A rover's flat power bank sticks out of the front of its holder. This cap covers the free end and keeps the bank from sliding out when the rover brakes. It must come off by hand in seconds.

- Bank: 150 x 24 mm in section, long edges rounded to 11 mm, 0.95 kg. Its underside lies 2.7 mm above the deck. No sockets on this end.
- Holder: 160 mm wide, with a lip round its mouth that stands out 2 mm on each side, under the bands. On each side it has a peg, 5 mm thick, 73 mm behind the bank's front face and 9 mm above the deck. Four thumb screws from under the deck hold it down.
- Mast: one of its feet is bolted to the deck 3.8 mm ahead of the bank's front face. With its nut and the end of its bolt it is 9.7 mm high.
- One rubber band a side, 50 mm long when flat and 2.2 mm wide, hooks over that peg and pulls the cap back.
- The cap may not lift the bank.

Needed: one a year, for indoor use.

The bands supply the force, so the cap needs only a pocket for the bank and something to hook them on. The pocket is 150.6 wide and 6 deep, and its roof is 27.3 above the deck, which leaves 0.6 of play each way. A 3 mm end wall takes the push of the bank, and leaves 0.8 to the mast's foot.

That gap is too small to pull the cap off forwards. With a floor under the bank it would have to slide 6, and would be 5.2 short. The four thumb screws would have to come out first, and the holder would have to be lifted 10, over the foot and its bolt. Four screws are not undone in seconds. So the pocket has no floor, and its sides run straight down from where the bank is widest. Once the bands are unhooked, the cap lifts straight up, 27 to clear the top of the bank, with the holder still screwed down. In use the bands press it against the bank, and friction keeps it from rising. If a hard bump still lifts it 5, the bands pull it down with only 5/71.5, or 0.07, of their force, and friction resists with about 0.2. It may then stay up until it is pushed down by hand, but its end wall still stands in the bank's way.

Outside, the cap is 160 x 30 and 9 long, as wide as the holder, so the bands run straight. Its underside is level with the deck, and as no part of it reaches under the bank, it can't lift the bank.

Each side has a peg, 5 thick and 5 long, with an 8 mm head that keeps the band from slipping off. The length takes the holder's 2 mm lip and the 2.2 mm band outside it, with 0.8 to spare. The pegs sit 71.5 ahead of the holder's. A band of 100 mm round then stretches to about 159, enough to stay tight.

A mould could part through the axes of the pegs and would need no slides, but it would never pay for one cap a year. Nylon powder prints the cap and its pegs in one piece.

The part in build123d (millimetres):

```python
"""Pack cap. The deck is z = 0, +x points to the front, and the bank's front face lies at x = 1.5."""

from build123d import *

PRINT_PLAY = 0.3
SLEEVE_W = 160
SLEEVE_H = 30
PACK_W = 150
PACK_T = 24
PACK_R = 11
END_CAP_L, END_CAP_WALL = 9, 3
PEG_D = 5
PEG_L = 5
PEG_HEAD = 8
PEG_Z = 9
LOW = (Align.CENTER, Align.CENTER, Align.MIN)
SIDES = (-1, 1)


def facing(origin, z, x=None):
    return Plane(origin, x_dir=x, z_dir=z).location


def pegs(x):
    """Headed pegs for the rubber bands, on both sides."""
    with Locations(*[facing((x, s * SLEEVE_W / 2, PEG_Z), (0, s, 0)) for s in SIDES]):
        Cylinder(PEG_D / 2, PEG_L, align=LOW)
        with Locations((0, 0, PEG_L)):
            Cylinder(PEG_HEAD / 2, 1.5, align=LOW)


with BuildPart() as cap:
    with BuildSketch(Plane.YZ):
        with Locations((0, SLEEVE_H / 2)):
            RectangleRounded(SLEEVE_W, SLEEVE_H, 4)
    extrude(amount=END_CAP_L / 2, both=True)
    with BuildSketch(Plane.YZ.offset(END_CAP_L / 2 - END_CAP_WALL)):
        with Locations((0, SLEEVE_H / 2)):
            RectangleRounded(PACK_W + 2 * PRINT_PLAY, PACK_T + 2 * PRINT_PLAY, PACK_R)
            Rectangle(PACK_W + 2 * PRINT_PLAY, SLEEVE_H, align=(Align.CENTER, Align.MAX))  # open below: the cap lifts off the bank
    extrude(amount=-END_CAP_L, mode=Mode.SUBTRACT)
    pegs(0)

result = cap.part
```
